- Job: stop the hand that swings a drone's folding arm from sliding along it toward the rotor.
- Neighbour: a round, anodised aluminium tube, 30 mm outside, with a 1 mm wall that must not be drilled or dented.
- Position: centred 225 mm from the arm's hinge. The rotor axis is at 437 mm, and the tube is bare on both sides. Two 737 mm propellers turn on that axis, 67 mm above and below the tube's own, so their blades sweep in to 68.5 mm from the hinge.
- Load: a hand's pull along the tube, up to 100 N.
- Environment: sun, rain and rotor vibration. It must not work loose or rattle.
- It goes on over the tube's open end before the rotor is fitted.
- Quantity: 240 a year.

A thin tube that may not be drilled leaves bonding, and a plain ring gives the adhesive plenty of area. The bore is 30.4 mm, for a 0.2 mm film all round. Over the 15 mm between the bore's chamfers that is about 1,400 mm² of bond, so a 100 N pull shears it at less than 0.1 MPa.

The outside is 42 mm, which stands 6 mm above the tube: enough for the edge of a hand to feel and push against. Chamfers of 2 mm take the sharpness off the outer edges, and 0.5 mm ones lead the bore onto the tube.

The collar is no guard against turning blades. They sweep almost 150 mm further in than the collar, so a hand that it stops is already between the two propellers. Moving it inward does not help: the hinge's sleeve covers the tube as far as 46 mm, which leaves only 22 mm clear of the blades. Both battery plugs must be out and the blades still before anyone takes hold of the arm, and the drone's handbook must say so.

I print it in PA12 from nylon powder. It is light, takes adhesive and does not mark the anodising. Many fit in one build, and no tool is needed.

CAD program (OpenSCAD, mm):

```openscad
// Arm collar. The origin is its centre, 225 mm from the arm's hinge; z runs along the tube.

$fn = 96;

LEAD = 0.5;  // lead-in of the bore
ARM_D = 30;
COLLAR_D = 42;
COLLAR_L = 16;
CHAMFER = 2;

bore = ARM_D + 0.4;
half = COLLAR_L / 2;

// Half the section of the collar, as (radius, z).
module half_section() {
    polygon([
        [bore / 2 + LEAD, -half],
        [COLLAR_D / 2 - CHAMFER, -half],
        [COLLAR_D / 2, -half + CHAMFER],
        [COLLAR_D / 2, half - CHAMFER],
        [COLLAR_D / 2 - CHAMFER, half],
        [bore / 2 + LEAD, half],
        [bore / 2, half - LEAD],
        [bore / 2, -half + LEAD]
    ]);
}

rotate_extrude() half_section();
```
